Two coaxial controls of a microscope stage turn independently, one inside and one outside a fixed tube. With the underside of the bar that holds it as zero, the tube sits in an 8.0 mm bore up to 7.6 mm; a ball race runs 3.4 mm from that bore and must not be distorted. A steel shaft of 3.96 mm turns inside. A steel sleeve with a 6.0 mm bore turns outside, from 8.6 to 23.9 mm. Above it, nuts threaded M6 x 0.5 sit between 25.5 and 31.5 mm and press spring washers with 25 N. A dial turns at 33.1 mm, and a washer round the shaft bears from below at −0.8 mm, in a 13 mm opening. The sleeve's pinion can push sideways with 210 N at 10.5 mm height. 1,000 a year; journals are oiled.

The tube is a bearing on both faces and also a threaded stud, so it is turned from free-cutting brass C360, which runs well on steel. Its bore is 4.0 mm and its outside 5.96 mm, giving 0.04 mm of play to shaft and sleeve.

The seat is 7.97 mm across, a slip fit for adhesive; a press fit would strain the race next to it. A 10 mm flange, 0.8 mm thick, takes the upward pull of the spring washers against the bar, so the bond need not. Its lower face meets the shaft's washer.

Sideways, 210 N acts about 3.1 mm above the seat. That is 651 N·mm on a section modulus of 16.6 mm³, or 39 MPa. The M6 x 0.5 thread is fine enough to leave some wall over the bore. The top ends at 32.7 mm, 0.4 mm below the dial.

The model, in FreeCAD:

```python
"""Post. A bonded slip fit in the bar, which leaves the race beside it unstrained.

z = 0 is the flange's lower face, 0.8 mm below the underside of the bar.
"""

import FreeCAD as App
import Part
from FreeCAD import Vector

MID_Z = 8
MID_T = 4
DECK = MID_Z + MID_T
X_POCKET_Z = 19.6
SHAFT_D = 4
POST_D = 6
PLAY = 0.04
BOND = 0.03
PINION_H, Y_PINION_Z = 3.5, 6.9
SMALL_WASHER, WASHER, SHIM = (4.3, 9, 0.8), (6.4, 12, 1), (6.06, 12, 0.5)  # bore, outside, thickness
WAVE_H = 0.6
POST_Z = Y_PINION_Z + PINION_H + SMALL_WASHER[2]
FLANGE_D = 10
SEAT_D = 8
SLEEVE_Z = X_POCKET_Z + WASHER[2]
SLEEVE_H = 15.3
FRICTION_H = 2.5
STACK_H = WASHER[2] + SHIM[2] + WAVE_H
LOWER_DISC_Z = SLEEVE_Z + SLEEVE_H + STACK_H
UPPER_DISC_Z = LOWER_DISC_Z + 2 * FRICTION_H  # its top face
HUB_Z = UPPER_DISC_Z + STACK_H
POST_TOP = HUB_Z - 0.4
SEAT_TOP = X_POCKET_Z - 0.2


def turned(profile):
    """A profile of (radius, height), revolved about z."""
    points = [Vector(radius, 0, height) for radius, height in profile]
    section = Part.Face(Part.makePolygon(points + points[:1]))
    return section.revolve(Vector(0, 0, 0), Vector(0, 0, 1), 360)


flange, seat, top = DECK - POST_Z, SEAT_TOP - POST_Z, POST_TOP - POST_Z
bore, r, s = SHAFT_D / 2, (POST_D - PLAY) / 2, (SEAT_D - BOND) / 2
# M6 x 0.5 above the sleeve
post = turned([(bore, 0.2), (bore + 0.2, 0), (FLANGE_D / 2, 0), (FLANGE_D / 2, flange), (s, flange), (s, seat - 0.6), (s - 0.2, seat),
               (r, seat), (r, top - 0.3), (r - 0.3, top), (bore, top)])

result = post
Part.show(result)
```
